The drive electronics in a robot joint sit behind a thin cast cap, and the gap under that cap must keep out dust and splashing water (IP54). The cap meets the housing on a face tilted 6.7° from square to the joint's axis. Take the point where the axis crosses that face as origin, with x along the slope toward the arm's port. The housing's face is about 152.7 mm long in x and 151.7 mm wide, round a 128 mm opening. The opening is centred on the origin; the face's outline is centred 0.35 mm from it, away from the port. The cap's rim is 2.5 mm wide, at the outer edge, and wider round the screws. Three pads on the cap, 5.5 mm in diameter and 0.8 mm high, land on the housing at (69.5, 0) and (−34.7, ±59.8), and an M3 screw passes through each. Fitters open the cap for repairs. Greasy hands and 5 to 40 °C are normal. Yearly need: 1,500.

The pads fix the gap at 0.8 mm, so the thickness sets the squeeze: a 1 mm sheet is pressed by 20%, however hard the screws are drawn. NBR stands grease, and a flat ring is die cut from sheet in one stroke.

Between its screws the cap presses only along its narrow rim, so the outline follows the housing's edge, 0.2 mm inside it, as an ellipse. A strip as narrow as the rim would be hard to lay, and water that passes a screw would get in behind it. The ring therefore reaches inward to a 127.4 mm hole and closes round each pad with a 6 mm hole. That leaves 0.25 mm round the pad and at least 2.4 mm of rubber on its inner side. The three holes also show the gasket its place on the cap's pads, but they don't grip: each is 0.5 mm wider than its pad, and the pads are only 0.8 mm high. On a joint that lies on its side the gasket could slip and be pinched under a pad, so the fitter sticks it to the cap with a few dabs of grease first.

The model, in build123d:

```python
"""Large cap gasket. Reaches under the whole rim of the cap, and lies round each of its pads."""

from math import ceil, cos, radians
from types import SimpleNamespace
from build123d import *

CLOSE = 0.01
BOND = 0.05  # adhesive gap round stators, rotors and cable tubes
HEAD = {2: 3.8, 2.5: 4.5, 3: 5.5, 4: 7, 5: 8.5}  # ISO 4762
SEAM_GAP = 0.4  # between a housing's mouth and the collar that turns in front of it
RING_T = 0.8  # seam band and trim ring
GASKET_T, GASKET_GAP, GASKET_INSET = 1, 0.8, 0.2  # a cap stands on three pads as high as the gap
CAP_SEAT = 4  # cap under a screw's head
NOSE_STEP = 0.2
BRACKET_PILOT = 1.5
BRACKET_FLOOR = 7
SPACER = 4
READER_GAP = 0.3
GAP_PAD_T = 4.5  # of the soft pad between a board's bridge and the bracket


def connector(name, pins, pitch, wide, high, body, reach, wire, amps, hole=0, hand=1, crimped=False):
    """A keyed right-angle socket on a board, with its plug. Its pins lie on y, numbered toward hand; its body lies between two x; the wires leave the plug's back toward +x, at reach.
    crimped: its contacts are crimped to the leads, click into the plug one by one, and come out again with a release pin; the others are soldered."""
    return SimpleNamespace(name=name, pins=pins, pitch=pitch, wide=wide, high=high, body=body, reach=reach, wire=wire, amps=amps, hole=hole, hand=hand, crimped=crimped, bend=ceil(6 * wire) / 2)


XT60, MR60 = connector("XT60", 2, 7.2, 15.5, 8.4, (-1.85, 16.35), 29, 2.8, 60, 2.7, -1), connector("MR60", 3, 6.2, 20.5, 8.4, (-1.85, 16.35), 29, 2.6, 60, 2.7, -1)  # peak amps


def joint_module(**sizes):
    """A joint's sizes, and the levels of its stack. Its axis is z, with the output at +z; the port's axis is +x. Screws are (thread, length); bearings and seals (bore, outside, width)."""
    j = SimpleNamespace(**sizes)
    j.collar = j.seam - j.mouth - SEAM_GAP
    j.collar_d = j.d - 2 * RING_T
    j.band = j.collar - j.trim
    j.recess = j.spigot + 0.5
    j.spigot_shank = j.spigot_d - j.seam_play
    j.floor = j.seam - j.recess
    j.gear_bore = j.gear_d + CLOSE
    j.gear_face = j.floor - j.flange_t
    j.spline_back = j.gear_face - j.spline_w
    j.bearing_back = j.spline_back - j.output_bearing_w
    j.hat_back = j.bearing_back - j.hat_t
    j.plate_back = j.hat_back - j.end_plate_t
    j.seat = j.plate_back - j.carrier_t
    j.seat_back = j.seat - j.seat_t
    j.motor_front = j.plate_back - j.pilot
    j.stack_front = j.motor_front - 1 - j.winding
    j.stack_back = j.stack_front - j.stack
    j.rotor_front, j.rotor_back = j.stack_front + 2, j.stack_back - 2
    j.motor_floor = j.stack_back - j.winding - 3
    j.carrier_back = j.motor_floor - j.carrier_floor
    j.brake_back = j.carrier_back - j.brake_l
    j.bracket_face = j.carrier_back + BRACKET_PILOT
    j.bracket_pcd = (j.bracket_bore + j.carrier_d) / 2
    j.ring_w = j.encoder_t + j.encoder_hub
    j.ring_seat = j.brake_back - 0.5
    j.tail = j.ring_seat - j.ring_w
    j.tube_shoulder = j.tail - 1
    j.bracket_floor = j.tube_shoulder - j.ring_w - 0.5
    j.bracket_back = j.bracket_floor - BRACKET_FLOOR
    j.board = j.bracket_back - SPACER
    j.nose = j.gear_face - j.nose_back
    j.nose_d, j.hub_back = j.front_bearing[0] - NOSE_STEP, j.nose - j.wave_web - 1.5
    j.stator_seat = j.stator_d + BOND
    j.tube_tail = j.tail_bearing[0]
    j.tube_end = j.bracket_floor - j.tail_bearing[2]
    j.reader_split = j.tail - 0.5
    j.reader_front = j.reader_split + j.encoder_t + 1
    j.reader_r = j.encoder_d / 2 + READER_GAP + j.reader[0] / 2
    j.wave_thread = j.wave_screw[1] - j.wave_web + 1
    j.cap_thread = j.cap_screw[1] - CAP_SEAT + 0.7
    j.phase_hole = j.motor.wire + 0.9
    j.dowel_pcd = (j.spigot_d + j.spigot_bore) / 2
    j.seam_head_d = j.collar_d - 2 * j.seam_screw[0] - 0.8
    return j


LARGE = joint_module(
    name="Large",
    d=148, mouth=87.5, seam=102.5, port=78.5, back=97.5, trim=5.5,
    barrel=[(148, 87.5), (148.5, 70), (152, 40), (155, 0), (153.8, -40), (151.2, -75), (149.6, -97.5)],  # (diameter, z)
    cap_seam=69, cap_slant=6.7, cap_edge=9, cap_pcd=138, cap_screw=(3, 10),
    wall=4, cap_wall=2.5, rim_d=128, rim_t=11, seat_d=121, seat_t=16, port_t=7, port_saddle=70,  # casting
    spigot_d=130, spigot_bore=111, spigot=17, seam_play=0.1, seam_screws=16, seam_screw=(5, 12), seam_screw_at=9.8, seam_ring=(130, 1.5), dowel=(4, 10),  # seam
    flange_t=8, skirt=3, wiper=(1.5, 3),  # output flange
    gear=32, ratio=121, gear_d=142, gear_pcd=132, gear_screws=12, gear_screw=(5, 50), hat_t=3.5,  # size 32 hat gear of 120:1, its flexspline held
    spline_d=110, spline_w=14, spline_pilot=(90, 3), output_pcd=100, output_screws=12, output_screw=(5, 30),
    output_bearing=(84, 111.5), output_bearing_w=24.5, roller=7, output_seal=(110, 122, 5),  # bore and pitch circle
    nose_back=9, wave_web=4, wave_pcd=38.5, wave_screw=(3, 10),
    end_plate_t=5, pilot=2, carrier_t=6, carrier_d=108, carrier_floor=10,
    stator_d=100, stator_bore=75, stack=30, winding=6, stator_rim=2.5, rotor_bore=62, slots=24, poles=28,
    front_bearing=(45, 58, 7), rear_bearing=(40, 52, 7), shim=(47, 0.8),  # 6809-2RS, 6808-2RS; the shim is picked to leave the rotor 0.02 of end float
    shaft_seal=(45, 55, 4), tube_seal=(26, 32, 4), shaft_bore=30, sleeve_bore=46, brake_seat=38, tail_d=35,
    tube_bore=21, tube_head=30, tail_bearing=(25, 32, 4),  # 6705, set flush on the tube with a retaining compound that a puller breaks
    brake_d=82, brake_l=18, brake_pcd=73, brake_screw=(3, 25), brake_pilot=56,
    encoder_d=49, encoder_t=4, encoder_hub=5, ring_screw=(3, 4), reader=(8, 20), reader_holes=14, reader_screw=20,
    bracket_bore=94, bracket_flat=40, scallop=16, bracket_screw=(3, 12), board_d=116, board_hole=20, notch=(28, 10),
    gap_pad=(16, 38, GAP_PAD_T), gap_pad_at=31,
    power=XT60, motor=MR60, bend=10, lane=4.5, wire_way=53,  # radii: of the leads' bends, their places in the tube, and their way past the board
    port_socket=(-7, 0), bus_across=7.5, motor_slant=0, tube_plugs={"power": (19, 17), "bus": (34, 17)},  # on the board; of a tube's plug, the corner of its back toward +x
    loop=[(-15.5, -22), (6, -38), (21, -17)], loop_ends={"power": (12, 4, 10.5), "bus": (28, 5, 13.5)}, slack_l=80,  # corners of the service loop; each pair's last corner and height over the board
    # rated and peak are the gear's. Full load at full reach asks about 310 N m of J2: 3.4 N m of its motor, and two thirds of the gear's repeated peak, but more than the gear's rating for full life.
    rated=178, peak=459, speed=120, motor_torque=4.4, motor_rpm=2450, brake_torque=4,
)


def circle_of(pcd, count, z=0, start=0):
    """Places on a bolt circle."""
    return [Rot(0, 0, start + k * 360 / count) * Pos(pcd / 2, 0, z) for k in range(count)]


def cap_plane(j, offset=0):
    """The slanted face between housing and cap; its z points into the housing."""
    return Plane(Location((0, 0, -j.cap_seam), (0, j.cap_slant, 0))).offset(offset)


def cap_pads(j):
    """Where the cap's screws cross the slanted face, in that face."""
    return [(place.position.X / cos(radians(j.cap_slant)), place.position.Y) for place in circle_of(j.cap_pcd, 3)]


def barrel_section(j, inset=0, edge=0):
    """The swelling outline of housing and cap, or the room inside it."""
    line = [(d / 2 - inset, z) for d, z in j.barrel]
    with BuildSketch(Plane.XZ) as section:
        with BuildLine():
            Spline(line)
            Polyline(line[-1], (0, -j.back), (0, j.mouth), line[0])
        make_face()
        if edge:
            with Locations((0, inset - j.back)):
                Rectangle(2 * j.d, j.d, align=(Align.CENTER, Align.MAX), mode=Mode.SUBTRACT)
            fillet(section.vertices().sort_by_distance((j.d / 2, -j.back))[0], edge - inset)
    return section.sketch


L = LARGE
j = L

plane = cap_plane(j, -GASKET_GAP)
rim = plane.to_local_coords(section(revolve(barrel_section(j), Axis.Z), plane)).bounding_box()
with BuildPart() as gasket:
    with BuildSketch():
        with Locations((rim.center().X, 0)):
            Ellipse(rim.size.X / 2 - GASKET_INSET, rim.size.Y / 2 - GASKET_INSET)
        Circle(j.rim_d / 2 - 0.3, mode=Mode.SUBTRACT)
        with Locations(cap_pads(j)):
            Circle(HEAD[j.cap_screw[0]] / 2 + 0.25, mode=Mode.SUBTRACT)
    extrude(amount=GASKET_T)

result = gasket.part
```
